One of two jaws of a model demolition shear, 300 a year. Datum: its pivot, jaws shut, x away from the other jaw, y up. The other jaw pivots at x = −16 and must stay in step through 26° of opening. Its hub is part of a ten-tooth wheel, 25° pressure angle, 9.3 mm tip radius, with teeth on the centre line and 36° above it. A cylinder's fork with a 4.4 mm slot pushes 356 N at (41, 22), on a pin in a 5.5 mm bush. The pivot's bush is 7 mm outside. A cutting blade, 2.96 mm thick, backs onto you at x = −2 from y = −7.8 to −23.2, carried by a 3 mm holder brazed to one face. The tips meet at (−8, −49) and take 100 N sideways. A blocked jaw puts 1.7 kN on one tooth. Stone and grit wear everything.

The teeth decide the material. With 1.7 kN on one tooth I estimate 450 MPa at its root, still to be tested, so the jaw is 6 mm stainless 420, tempered to 600 MPa yield. Teeth and tip are then hardened against wear.

The hub carries three teeth, at 18° below the centre line and 18° and 54° above it, so they fall between the other jaw's. The 26° swing needs no more, and the rest of the hub stays plain. Each tooth is 0.08 mm thinner than half the pitch, and so are the other jaw's, which makes the backlash 0.16 mm.

From a laser-cut blank I mill both faces. The tail comes down to 4 mm, 0.2 mm clear on each side in the fork, with chamfered edges to lead it in. A panel in the body also goes to 4 mm, and there is an 11.3 mm hole through it. The blade's seat is a straight edge at x = −2, so cutting force goes into the jaw and not into screws. The tip is bevelled 15° on the holder's side.

The part in FreeCAD (millimetres):

```python
"""Left jaw."""

from math import acos, cos, degrees, pi, radians, sin, tan

import FreeCAD as App
import Part
from FreeCAD import Vector

PIVOT_X = 8
JAW_T, TAIL_T, PANEL_T = 6, 4, 4
TAIL_PIN = (41, 22)
BLADE_SEAT = -2
JAW_TIP = (-PIVOT_X, -49)
JAW_OUTLINE = [
    (0, 0), (BLADE_SEAT, -2), (BLADE_SEAT, -23.5, 0.5), (5.3, -23.8, 5), (5.3, -32, 4), (1, -35, 1.5), (5.7, -38, 4), (5.7, -45.8, 6),
    (JAW_TIP[0], -47.7), JAW_TIP, (17.3, -54, 13), (30, -24, 40), (49.8, 7.8, 18), (45.3, 26.5, 4.5), (37, 26.5, 4), (33.5, 4.5, 20),
    (7.3, 1.6, 2), (3.5, 4.8),
]
TAIL_STEP = [(26, 16.5, 3), (35.5, 13.6, 4), (41, 10.6, 8), (46.5, 13.2, 4), (55, 11.6, 3), (55, 30, 3), (34, 30, 3)]
JAW_PANEL = [(16.5, -3.3, 3.5), (12, -16, 3.5), (21.2, -31.4, 3.5), (37.2, -3.3, 4)]
PANEL_CHAMFER, JAW_CHAMFER = 0.5, 0.4
JAW_HOLE, JAW_HOLE_D = (21.9, -13), 11.3
TIP_BEVEL_L, TIP_BEVEL_ANGLE = 5.5, 15
TIP_BEVEL_DROP = TIP_BEVEL_L * tan(radians(TIP_BEVEL_ANGLE))
TEETH, PRESSURE_ANGLE, BACKLASH = 10, 25, 0.08
TOOTH_TIP_R, TOOTH_ROOT_R = 9.3, 6.3
LEFT_TEETH = (-18, 18, 54)
HOLDER_OUTLINE = [(-7.2, -23.5, 1), (11, -23.7, 8), (11, -2, 6), (4, 6, 4), (-5.5, 6, 5), (-5.5, -4.5, 2), (-7.2, -7, 2)]
PIVOT_BUSH_D = 7
TAIL_BUSH_D = 5.5


def polar(r, angle):
    return Vector(r * cos(radians(angle)), r * sin(radians(angle)), 0)


def outline(corners):
    """A flat shape through corners (x, y) or (x, y, radius)."""
    points = [Vector(c[0], c[1], 0) for c in corners]
    turns = []
    for i, (x, y, *radius) in enumerate(corners):
        corner = points[i]
        if radius:
            r = radius[0]
            back = (points[i - 1] - corner).normalize()
            ahead = (points[(i + 1) % len(points)] - corner).normalize()
            half = back.getAngle(ahead) / 2
            middle = (back + ahead).normalize()
            turns.append((corner + back * (r / tan(half)), corner + middle * (r / sin(half) - r), corner + ahead * (r / tan(half))))
        else:
            turns.append((corner,))
    edges = []
    for i, turn in enumerate(turns):
        if len(turn) == 3:
            edges.append(Part.Arc(*turn).toShape())
        edges.append(Part.LineSegment(turn[-1], turns[(i + 1) % len(turns)][0]).toShape())
    return Part.Face(Part.Wire(edges))


def root_round(start, end):
    """An arc that leaves the root circle tangentially at start."""
    outward = Vector(start).normalize()
    chord = end - start
    r = chord.dot(chord) / (2 * outward.dot(chord))
    center = start + outward * r
    middle = center + ((start + end) * 0.5 - center).normalize() * r
    return Part.Arc(start, middle, end).toShape()


def tooth_line(teeth):
    """The involute flanks and round roots of a sector, from its lowest tooth up; angles count up from the mesh."""
    alpha = radians(PRESSURE_ANGLE)
    base_r, half_pitch = PIVOT_X * cos(alpha), 180 / TEETH

    def half_tooth(r):
        roll = acos(base_r / r)
        return degrees((pi * PIVOT_X / TEETH - BACKLASH) / 2 / PIVOT_X + tan(alpha) - alpha - tan(roll) + roll)

    flank = (base_r, PIVOT_X, TOOTH_TIP_R)
    edges = []
    for tooth in teeth:
        at = lambda r, angle: polar(r, 180 - tooth - angle)
        sides = []
        for side in (-1, 1):
            root = root_round(at(TOOTH_ROOT_R, side * half_pitch), at(base_r, side * half_tooth(base_r)))
            sides.append([root, Part.Arc(*[at(r, side * half_tooth(r)) for r in flank]).toShape()])
        tip = Part.Arc(*[at(TOOTH_TIP_R, side * half_tooth(TOOTH_TIP_R)) for side in (-1, 0, 1)]).toShape()
        lower, upper = sides
        edges += [*lower, tip, *reversed(upper)]
    return edges


def jaw_outline(teeth):
    """The two overlapping faces of the jaw: its toothed hub and its body."""
    top, bottom = 180 - max(teeth) - 180 / TEETH, 180 - min(teeth) + 180 / TEETH
    edges = tooth_line(teeth)
    edges.append(Part.Arc(*[polar(TOOTH_ROOT_R, a) for a in (top, 0, bottom)]).toShape())
    return Part.Face(Part.Wire(edges)), outline(JAW_OUTLINE)


def recess(shape, depth):
    """What is milled out of the face z = 0, with its chamfered rim."""
    rim = shape.makeOffset2D(PANEL_CHAMFER, 2)
    rim.translate(Vector(0, 0, -PANEL_CHAMFER))
    rim = rim.extrude(Vector(0, 0, 2 * PANEL_CHAMFER))
    upper = [edge for edge in rim.Edges if edge.CenterOfMass.z > PANEL_CHAMFER - 0.01]
    rim = rim.makeChamfer(PANEL_CHAMFER, upper)
    return shape.extrude(Vector(0, 0, depth)).fuse(rim)


def jaw_rim(blank):
    """The outer edges of both faces, from the tip round the back to the hub."""
    flat = [edge for edge in blank.Edges if abs(edge.CenterOfMass.z - JAW_T / 2) > JAW_T / 2 - 0.01]
    return [edge for edge in flat if edge.CenterOfMass.x > HOLDER_OUTLINE[1][0] or edge.CenterOfMass.y < JAW_TIP[1]]


teeth = LEFT_TEETH
holes = [(JAW_HOLE, JAW_HOLE_D)]

tip_x, tip_y = JAW_TIP
hub, body = [face.extrude(Vector(0, 0, JAW_T)) for face in jaw_outline(teeth)]
piece = body.fuse(hub).removeSplitter()
piece = piece.makeChamfer(JAW_CHAMFER, jaw_rim(piece))
for shape, left in ((outline(JAW_PANEL), PANEL_T), (outline(TAIL_STEP), TAIL_T)):
    sunk = recess(shape, (JAW_T - left) / 2)
    piece = piece.cut(sunk).cut(sunk.mirror(Vector(0, 0, JAW_T / 2), Vector(0, 0, 1)))
piece = piece.removeSplitter()

# the tail's end is chamfered as a lead-in for the cylinder's fork
tails = [edge for edge in piece.Edges if abs(abs(edge.CenterOfMass.z - JAW_T / 2) - TAIL_T / 2) < 0.01]
piece = piece.makeChamfer(JAW_CHAMFER, [edge for edge in tails if edge.CenterOfMass.y > TAIL_STEP[0][1]])

bevel_y = tip_y - TIP_BEVEL_L
bevel = Part.Face(Part.makePolygon([
    Vector(tip_x, bevel_y, JAW_T - TIP_BEVEL_DROP),
    Vector(tip_x + TIP_BEVEL_L, bevel_y, JAW_T),
    Vector(tip_x, bevel_y, JAW_T),
    Vector(tip_x, bevel_y, JAW_T - TIP_BEVEL_DROP),
]))
piece = piece.cut(bevel.extrude(Vector(0, 2 * TIP_BEVEL_L, 0)))
for (x, y), d in [((0, 0), PIVOT_BUSH_D), (TAIL_PIN, TAIL_BUSH_D), *holes]:
    piece = piece.cut(Part.makeCylinder(d / 2, JAW_T + 2, Vector(x, y, -1)))

result = piece
Part.show(result)
```
